An inductive switch tells a machine where its shuttle stands. Design the piece that holds the switch on the deck.

- Deck: flat steel, 10 mm thick, top at height 0.
- Target: a steel flag under way with the shuttle, 12 mm high, its lower edge at 27.6 mm. It must pass 5 mm from the sensing side; the switch's range is 8 mm.
- Switch: 17 x 17 mm and 32 mm tall, 30 g, standing from 7 to 39 mm high. Two M3 x 20 screws pass through it at height 15, 10.5 mm apart, towards the flag.
- The upper 15 mm of the sensing side must stay free of metal.
- Wood dust is everywhere, and the switch must come off from the front.
- 40 pieces a year.

The switch screws run towards the flag, so an upright behind the switch can receive them. An angle with a 26 mm foot and a 20 mm upright does this. The upright ends 19 mm below the top of the switch, leaves that much of the sensing side free, and stays 7.6 mm under the flag.

The sheet is 3 mm thick, which gives the tapped M3 holes six turns of thread. The foot is 40 mm wide and has two 4.5 mm holes, 28 mm apart. An M4 head there clears the switch by 14 - 3.5 - 8.5 = 2 mm, so the foot screws can be reached with the switch in place.

It is laser-cut and bent once to a 3 mm inside radius. Stainless 304 needs no paint on so small a part.

The model, in OpenSCAD:

```openscad
// Sensor bracket.

$fn = 96;
eps = 0.01;

CLEAR_M4 = 4.5;  // ISO 273 clearance hole

SENSOR_BRACKET = [40, 26, 20];
SENSOR_T = 3;
SENSOR_SCREWS = [[-14, -18], [14, -18]];
SENSOR_HOLE_Z = 15;
SENSOR_HOLE_D = 3;
SENSOR_HOLE_SPAN = 10.5;

width = SENSOR_BRACKET[0];
foot = SENSOR_BRACKET[1];
height = SENSOR_BRACKET[2];

// Points on an arc about centre, from angle a to angle b.
function arc(centre, r, a, b, steps = $fn / 4) =
    [for (i = [0:steps]) let (angle = a + (b - a) * i / steps)
        centre + r * [cos(angle), sin(angle)]];

// Sheet bent to an inside radius of t, with its outside corner at the origin.
module folded(foot, height, t) {
    bend = [-2 * t, 2 * t];
    polygon(concat(
        [[-foot, 0]],
        arc(bend, 2 * t, -90, 0),
        [[0, height], [-t, height]],
        arc(bend, t, 0, -90),
        [[-foot, t]]
    ));
}

difference() {
    rotate([90, 0, 90])
        linear_extrude(width, center = true)
            folded(foot, height, SENSOR_T);

    for (p = SENSOR_SCREWS)
        translate([p[0], p[1], -eps])
            cylinder(d = CLEAR_M4, h = SENSOR_T + 2 * eps);

    for (x = [-SENSOR_HOLE_SPAN / 2, SENSOR_HOLE_SPAN / 2])
        translate([x, eps, SENSOR_HOLE_Z])
            rotate([90, 0, 0])
                cylinder(d = SENSOR_HOLE_D, h = SENSOR_T + 2 * eps);
}
```
